- One of two side frames in a carton gripper. Together they carry both jaws and the pin from which two air cylinders push.
- Datum: the middle of the tool's face, X toward the jaws, Y up.
- Jaw pivots at (±275, -205), each a 12 mm sleeve. The jaw's lever turns on it outside the plate, 15.5 mm from the plate's middle to its own.
- Cylinder pin, 16 mm, at (0, -80).
- Support: the inner side of a channel's leg, 10 mm thick, with holes for M6 countersunk screws at (±90, -48) and (±90, -98). The channel's web ends at Y = -25.
- The top of the cartons lies at Y = -261.
- Worst load, with a jaw blocked: 1.4 kN sideways at a pivot and 0.8 kN at the cylinder pin.
- Gripper weight counts against the robot's payload.
- 300 a year.

The loads all run parallel to one plane and close beside it, so a flat plate carries them: 10 mm 6061-T6, laser-cut, then tapped and reamed in a jig. Aluminium keeps the gripper light.

The middle is 118 mm deep. It holds the four M6 threads and the seat for the cylinder pin, and stays 7 mm below the channel's web. From there an arm runs down to each pivot. Its lowest point is about 35 mm above the cartons.

Where an arm leaves the middle it is about 36 mm deep. A blocked jaw bends it there with 1,380 × 72 = 99,000 N mm, or 99,000 / 2,110 = 47 MPa. Since the lever sits beside the plate, it also bends the arm sideways with 1,380 × 15.5 = 21,400 N mm, or 21,400 / 593 = 36 MPa, and the straight pull adds 4 MPa. Together that is 87 MPa, well inside the 240 MPa that 6061-T6 bears before it yields. Wide curves of 190 and 230 mm shape the arm; the inside corner above it has a radius of 4 mm.

The pivots are reamed to 12 mm, since their spacing sets where the jaws stand. The M6 threads go through the full 10 mm, so the screws need no nuts inside the gripper.

The model, in CadQuery:

```python
"""Arch. X and Y are the brief's; Z = 0 is the plate's inner face, 80 mm out from the tool's middle."""

import cadquery as cq

ADAPTER_T = 15
CHANNEL_H = 100
ARM_T, PIVOT, PIVOT_D = 10, (275, -205), 12
TRUNNION = (0, -80)
TRUNNION_D = 16
ARCH_SCREWS = [(x, y) for x in (-90, 90) for y in (-48, -98)]
ARCH_HALF = [(108, -32, 8), (108, -ADAPTER_T - CHANNEL_H, 4), (186, -119, 190), (PIVOT[0] + 26, PIVOT[1] - 1, 17), (PIVOT[0] - 1, PIVOT[1] - 27, 17), (172, -150, 230)]
ARCH = ARCH_HALF + [(-x, y, r) for x, y, r in ARCH_HALF[::-1]]
ARCH_PIVOTS = [(way * PIVOT[0], PIVOT[1]) for way in (1, -1)]

arch = cq.Workplane("XY").polyline([(x, y) for x, y, r in ARCH]).close().extrude(ARM_T)
for x, y, r in ARCH:
    arch = arch.edges("|Z").edges(cq.selectors.NearestToPointSelector((x, y, ARM_T / 2))).fillet(r)

result = (
    arch.faces(">Z").workplane(origin=(0, 0, ARM_T))
    .pushPoints(ARCH_SCREWS).hole(6)
    .pushPoints(ARCH_PIVOTS).hole(PIVOT_D)
    .pushPoints([TRUNNION]).hole(TRUNNION_D)
)
```
